Two gas flowmeters sit side by side in the front of a bench machine's white powder-coated steel body, and we need the piece behind the front sheet that they are fixed to. Datum: the sheet's inner face, midway between the meters.

- Meters: 25 wide, 100 high, centred 25 to each side, in openings of 26 x 101. Their backs lie 24 behind the datum face.
- Each has two M14 studs pointing rearward, 37.5 above and below its middle, with nuts of 18 across flats put on from behind.
- The front sheet is 1.5 thick and flat only to 52 right of the centre, where a rolled corner begins.

Users turn a knob at the lower stud and may push it with 50 N. Dry indoor air. 200 a year.

The meters need a flat wall 24 mm behind the front, open to the rear for the nuts. A hat section gives that in one piece: 1.5 mm DC01, laser-cut and folded four times, which needs no tooling of its own at 200 a year. The steel welds to the body and is coated with it.

The legs stand 80 apart inside, which leaves 2.5 beside each meter. The brims are 12 wide and end at 52, just where the flat sheet does. At 106 high, the bracket covers the openings' full height. Its ends stay open.

Four holes of 14.5 take the studs with some play, so the meters can be squared up in their openings before the nuts are tightened. A 50 N push lies 15 from the nearer leg and bends the web with 50 x 15 x 65/80 = 610 N mm. If only a 50 mm strip less its hole carries that, the stress is 46 MPa, well within mild steel.

CAD program (CadQuery, mm):

```python
"""Meter bracket."""

import cadquery as cq

SKIN_T = 1.5
METER_X = (155, 205)
METER_T = 25
METER_SUNK = 0.5
METER_PORT_Y = 37.5
METER_STUD_D = 14
METER_BRACKET_W = 80
METER_BRACKET_H = 106
METER_BRACKET_BRIM = 12

pitch, deep = METER_X[1] - METER_X[0], METER_SUNK + METER_T - SKIN_T
half, brim = METER_BRACKET_W / 2, METER_BRACKET_W / 2 + METER_BRACKET_BRIM

hat = [(-brim, 0), (-half, 0), (-half, deep), (half, deep), (half, 0), (brim, 0)]
top = [
    (brim, SKIN_T),
    (half + SKIN_T, SKIN_T),
    (half + SKIN_T, deep + SKIN_T),
    (-half - SKIN_T, deep + SKIN_T),
    (-half - SKIN_T, SKIN_T),
    (-brim, SKIN_T),
]

# Bends: inside radius SKIN_T, outside radius 2 * SKIN_T
part = (
    cq.Workplane("XY")
    .polyline(hat + top)
    .close()
    .extrude(METER_BRACKET_H / 2, both=True)
    .edges("|Z and (not (<X or >X or <Y or >Y))")
    .fillet(SKIN_T)
    .edges("|Z and (<Y or >Y) and (not (<X or >X))")
    .fillet(2 * SKIN_T)
)

stud_holes = (
    cq.Workplane("XZ", origin=(0, deep, 0))
    .rarray(pitch, 2 * METER_PORT_Y, 2, 2)
    .circle((METER_STUD_D + 0.5) / 2)
    .extrude(-SKIN_T)
)

result = part.cut(stud_holes)
```
